This guard closes the front of a 150 mm desk fan and holds a remote control at its centre. Distances run rearward from the plane on which the remote's back rests. The grille fits a band of 73 mm bore radius whose front edge is 3 mm ahead, and stands on ribs at 10.5 mm. Three catches in the band, 4.5 mm wide and reaching in to 71.3 mm radius, occupy 4.2 to 6.5 mm, at 0°, 99.3° and 260.7° from the top. A nick in the band's front edge, 10° anticlockwise from the bottom as seen from the front, marks where the grille goes in. A 2.2 mm screw comes from behind at 180°, 70.7 mm off the axis. The impeller's 32 mm hub begins at 7 mm and its blades beyond 9 mm. The remote is a 49 × 29 mm pill, its back edge rounded to 2 mm, with a 10 × 2 mm magnet behind a 1.2 mm wall, and comes off by a straight pull. A 30 N push at the centre must not reach the impeller. Openings may be 8 mm at most. 100,000 a year, with removal for cleaning.

Stiffness at the centre decides the shape. Fifty-two ABS bars, 1.2 mm wide in front and 1.1 mm behind, are 3.4 mm deep at the dock and 4.5 mm at the mouth, where the gap is at most 6.75 mm. They run on under the bevelled ring into its 1.3 mm skirt, which keeps their ends from hinging. The dock's back rim stays 3.3 mm from the hub. I expect about 2 mm of bending at 30 N, still to be tested.

The skirt has a slot for each catch. Each has a 14 mm wide entry and a ramp, so a 10° twist draws the grille in. Three straight slides form the slots, and a boss at the chin takes the locking screw.

The dock's 2 mm high rim opens at 35°, so it centres the remote, and its pill shape keeps the remote from turning. A matching magnet is glued into a 10.2 mm pocket behind the 1.2 mm floor.

CAD program (FreeCAD, mm):

```python
"""Front grille. z runs forward from the plane on which the remote's back rests, so distances rearward are negative; x runs to the top."""

import math
import FreeCAD as App
import Part
from FreeCAD import Vector

DRAFT, BOSS_DRAFT = 0.6, 1
PLAY = 0.2
HEAD_R = 75
BAND_WALL = 1.8
BAND_FRONT = 3
BAND_BACK = -12
RIBS = 58
RIB_FRONT = -10.5
BARS, BAR_DEPTH, BAR_DEPTH_DOCK = 52, 4.5, 3.4
BAR_W = 1.2
MOUTH_R, GRILLE_WALL, GRILLE_PLAY, GRILLE_ROUND = 65, 1.3, 0.4, 0.4
CATCH_GAPS, LOCK_GAP = (0, 16, 42), 29  # the bayonet's catches and its locking screw stand over these gaps of the ribs
CATCH_W = 4.5
CATCH_BACK = -6.5
CATCH_FRONT = -4.2
LOCK_R = 70.7
TWIST, ENTRY_W, RAMP, MARK_W = 10, 14, 1, 0.8
DOCK_RIM, DOCK_WALL, FUNNEL = 2, 1.3, 35
DOCK_FLOOR = 1.2
REMOTE_L = 49
REMOTE_W = 29
MAGNET_D, MAGNET_H = 10, 2
PILOT_22 = 1.8
BOSS_22 = 4.6

ORIGIN, Z = Vector(0, 0, 0), Vector(0, 0, 1)


def sin(angle):
    return math.sin(math.radians(angle))


def cos(angle):
    return math.cos(math.radians(angle))


def tan(angle):
    return math.tan(math.radians(angle))


SLOPE = tan(DRAFT)
BAND_LEAN = (BAND_FRONT - BAND_BACK) * SLOPE
BAND_BORE = HEAD_R - BAND_WALL - BAND_LEAN
SKIRT_R = BAND_BORE - GRILLE_PLAY
GRILLE_R = SKIRT_R + BAND_LEAN
LOCK = (LOCK_R * cos(LOCK_GAP * 360 / RIBS), LOCK_R * sin(LOCK_GAP * 360 / RIBS))


def outline(*points):
    """A closed face in the XZ plane through (u, v) or (u, v, corner radius)."""
    spots = [Vector(p[0], 0, p[1]) for p in points]
    corners = []
    for i, point in enumerate(points):
        spot = spots[i]
        if len(point) == 2:
            corners.append([spot])
            continue
        radius = point[2]
        before = (spots[i - 1] - spot).normalize()
        after = (spots[(i + 1) % len(spots)] - spot).normalize()
        half = before.getAngle(after) / 2
        reach = radius / math.tan(half)
        middle = (before + after).normalize() * (radius / math.sin(half) - radius)
        corners.append([spot + before * reach, spot + middle, spot + after * reach])
    edges = []
    for i, corner in enumerate(corners):
        edges.append(Part.LineSegment(corners[i - 1][-1], corner[0]).toShape())
        if len(corner) == 3:
            edges.append(Part.Arc(*corner).toShape())
    return Part.Face(Part.Wire(edges))


def ring(*points):
    """The outline in (radius, z), turned about z."""
    return outline(*points).revolve(ORIGIN, Z, 360)


def section(x, points):
    """A closed face through (y, z) at x."""
    corners = [Vector(x, y, z) for y, z in points]
    return Part.Face(Part.makePolygon([*corners, corners[0]]))


def both_sides(*points):
    return [*points, *[(-u, *rest) for u, *rest in points[::-1]]]


def post(d, start, end, spot=(0, 0), draft=BOSS_DRAFT):
    """Drafted round post or hole along z: d across at start, wider toward end."""
    high = abs(end - start)
    return Part.makeCone(d / 2, d / 2 + high * tan(draft), high, Vector(*spot, start),
                         Vector(0, 0, 1 if end > start else -1))


def pin_hole(d, floor, mouth, spot):
    """Cored hole, d across at the mouth."""
    return post(d - 2 * abs(mouth - floor) * SLOPE, floor, mouth, spot, DRAFT)


def pill(grow, z, high, taper):
    """The remote's outline at height z, drawn out by high and narrowing by the taper."""
    reach = (REMOTE_L - REMOTE_W) / 2
    r = REMOTE_W / 2 + grow
    r_end = r - abs(high) * tan(taper)
    middle = section(-reach, both_sides((r, z), (r_end, z + high))).extrude(Vector(2 * reach, 0, 0))
    end = section(0, [(0, z), (r, z), (r_end, z + high), (0, z + high)]).revolve(ORIGIN, Z, 180)
    end = end.translated(Vector(-reach, 0, 0))
    return middle.multiFuse([end, end.rotated(ORIGIN, Z, 180)]).removeSplitter()


def mark():
    """A nick in the rim at the chin. The grille goes in with its nick at the band's."""
    nick = Part.makeBox(6, MARK_W, MARK_W, Vector(BAND_BORE - 3, -MARK_W / 2, BAND_FRONT - MARK_W / 2))
    return nick.rotated(ORIGIN, Z, LOCK_GAP * 360 / RIBS)


def bayonet_slot(gap):
    """A catch comes in at the wide entry, and a clockwise twist draws it up the ramp to the stop."""
    angle, top, stop = gap * 360 / RIBS, CATCH_FRONT + PLAY, CATCH_W / 2 + 2 * PLAY
    square, entry = 90 * round(angle / 90), -SKIRT_R * sin(TWIST)
    middle = (SKIRT_R - GRILLE_WALL / 2) * sin(angle - square)
    slot = section(0, [(entry - ENTRY_W / 2, BAND_BACK), (entry + ENTRY_W / 2, BAND_BACK), (entry + ENTRY_W / 2, CATCH_BACK - RAMP),
                       (-stop, CATCH_BACK), (stop, CATCH_BACK), (stop, top), (entry - ENTRY_W / 2, top)])
    return slot.translated(Vector(0, middle, 0)).extrude(Vector(2 * HEAD_R, 0, 0)).rotated(ORIGIN, Z, square)


inside, dock = GRILLE_R - GRILLE_WALL, 2 * PLAY + DOCK_WALL
face = [(MOUTH_R, PLAY), (GRILLE_R - 1, BAND_FRONT), (GRILLE_R, BAND_FRONT, GRILLE_ROUND), (SKIRT_R, RIB_FRONT)]

# it runs on under the bevel into the skirt, which keeps its end from hinging
bar = outline((REMOTE_W / 2, 0), (MOUTH_R, 0), (GRILLE_R - 1, BAND_FRONT - 0.7), (GRILLE_R - 1, CATCH_FRONT + 0.5),
              (MOUTH_R, -BAR_DEPTH), (REMOTE_W / 2, -BAR_DEPTH_DOCK))
bar = bar.translated(Vector(0, -BAR_W, 0)).extrude(Vector(0, 2 * BAR_W, 0))
bar = bar.common(
    section(0, both_sides(*[(BAR_W / 2 + z * SLOPE, z) for z in (BAND_FRONT, BAND_BACK)])).extrude(Vector(HEAD_R, 0, 0))
)
bars = [bar.rotated(ORIGIN, Z, i * 360 / BARS) for i in range(BARS)]

# Bevelled ring. Its skirt stands on the ribs, and holds the bayonet's slots and the boss for its screw
hollow = ring((inside, RIB_FRONT), (inside - BAND_LEAN, BAND_FRONT - GRILLE_WALL, GRILLE_ROUND), (MOUTH_R, PLAY - GRILLE_WALL),
              (MOUTH_R - 1, PLAY - GRILLE_WALL), (MOUTH_R - 1, RIB_FRONT))
hollow = hollow.cut(post(BOSS_22, RIB_FRONT, BAND_FRONT - GRILLE_WALL + PLAY, (LOCK_R, 0)))
part = ring(*face, (MOUTH_R, RIB_FRONT)).cut(hollow.rotated(ORIGIN, Z, LOCK_GAP * 360 / RIBS))
for gap in CATCH_GAPS:
    part = part.cut(bayonet_slot(gap))
part = part.cut(mark()).multiFuse(bars).cut(pin_hole(PILOT_22, 0, RIB_FRONT, LOCK))

# Dock: a funnel centres the remote, and the magnet sits behind the floor
part = (
    part.fuse(pill(dock, 0, -BAR_DEPTH_DOCK - 0.4, DRAFT))
    .fuse(pill(dock, 0, DOCK_RIM, 3))
    .cut(pill(-DOCK_RIM / 2 * tan(FUNNEL), 0, DOCK_RIM, -FUNNEL))
    .cut(pill(dock - DOCK_WALL, -DOCK_FLOOR, -BAR_DEPTH, -DRAFT))
    .fuse(post(MAGNET_D + 2.2, -DOCK_FLOOR - MAGNET_H, -DOCK_FLOOR))
    .cut(post(MAGNET_D + PLAY, -DOCK_FLOOR, -BAR_DEPTH))
)

result = part.removeSplitter()
Part.show(result)
```
